Each pole of a 40 A contactor is closed by a loose cross-piece that joins two fixed contacts, and that is the part wanted here: 300,000 a year. Measured from its centre, it carries silver tips of 5 x 5.5 mm at 8.5 mm to either side, and passes through a plastic slider 9 mm thick, in a window 6.3 mm wide that opens to 8.3 mm from 4.3 mm above its floor. A spring with an inside diameter of 4 mm presses on the middle with 8 N; the part lifts 2 mm in the window and must not drift out of it. The arc chamber leaves 12.8 mm to each end and 4.7 mm to each side.

At 40 A the narrow window fixes the width, so conductivity has to come from the material. Copper 2 mm thick with a 6 mm neck gives 12 mm² and 3.3 A/mm² in the plain section; brass would run hotter there.

The bridge is blanked flat, 22.4 mm long, with no bends, and lies on both tips like a beam. The silver tips are resistance-welded, because brazing heat would soften the copper.

Shoulders 8 mm wide begin 4.7 mm from the centre, 0.2 mm outside the slider. They stop the bridge from sliding lengthwise. It goes in through the wider upper part of the window and drops; even lifted 2 mm, its top stays below the wide part.

A peg 3 mm across, half-sheared 1 mm up from the sheet in the same tool, centres the spring without another piece. The end corners are rounded to 0.8 mm.

The model, in CadQuery:

```python
"""Contact bridge."""

import cadquery as cq

PLAY = 0.2
BRIDGE_T = 2
BRIDGE_X = 11.2
BRIDGE_HALF = (3, 4)
BRIDGE_PEG = (3, 1)
TOWER_X = 4.5


def both_x(half):
    return [*half, *((-x, y) for x, y in reversed(half))]


def both_y(half):
    return [*half, *((x, -y) for x, y in reversed(half))]


def bridge_outline(length, half, end):
    """The neck lies in the carrier's window; the shoulders keep the bridge there."""
    neck = TOWER_X + PLAY
    return both_x(both_y([(neck, -half[0]), (neck, -half[1]), (neck + 1.5, -half[1]), (neck + 4, -end), (length, -end)]))


BRIDGE = bridge_outline(BRIDGE_X, BRIDGE_HALF, BRIDGE_HALF[0])
t = BRIDGE_T
peg = BRIDGE_PEG

result = (
    cq.Workplane("XY")
    .polyline(BRIDGE)
    .close()
    .extrude(t)
    .edges("|Z")
    .edges("<X or >X")
    .fillet(0.8)
    # a half-sheared peg seats the spring
    .faces(">Z")
    .workplane(origin=(0, 0, 0))
    .circle(peg[0] / 2)
    .extrude(peg[1])
    .faces("<Z")
    .workplane(origin=(0, 0, 0))
    .hole(peg[0], peg[1])
)
```
